A push rod joins a wing servo's arm to the control horn of a drone's elevon. Both arms are 14 long and the ball centres are 56 apart. The arms swing 30 deg to each side of square to the rod. At each end is a ball link with an M2 female thread, 6 deep, whose mouth lies 10 from the ball's centre. The servo stalls at 0.5 N m, and the rod both pushes and pulls. It sits under the wing in rain, and the length must be adjustable at assembly. Each aircraft has two, so 200 are needed a year.

At stall the rod carries 0.5 N m / 14 mm = 36 N with the arms square to it, and 0.5 N m / (14 mm x cos 30 deg) = 41 N at full travel. The ball links set the diameter at 2 mm, so the question is buckling. Taking the M2 root of 1.5 mm over the full 56 between balls, steel buckles at about 150 N, 3.6 times the higher load.

Stainless 304 stands the rain without a coating. The rod is cut from 2 mm stock and threaded for 8 mm at each end, with 0.3 chamfers to start the links.

The length is 46: 56 less 5 at each end. That puts 5 mm of thread in each link, two and a half diameters, and leaves 1 mm before the thread runs out, so the linkage can be shortened a little as well as lengthened.

CAD program (CadQuery, mm):

```python
"""Elevon rod."""

import cadquery as cq

SMALL_LINK = dict(bore=2, ball=4, wide=3, eye=5.4, thick=2, shank=3.2, reach=10, thread=6)
ROD_IN = 5  # each rod end is screwed in this far
DRIVE_V = -56


def rod_length(centres, link):
    return round(centres - 2 * (link["reach"] - ROD_IN))


ELEVON_ROD_L = rod_length(-DRIVE_V, SMALL_LINK)
diameter = SMALL_LINK["bore"]
length = ELEVON_ROD_L

result = (
    cq.Workplane("XY")
    .circle(diameter / 2)
    .extrude(length / 2, both=True)
    .faces("<Z or >Z")
    .edges()
    .chamfer(0.3)
)
```
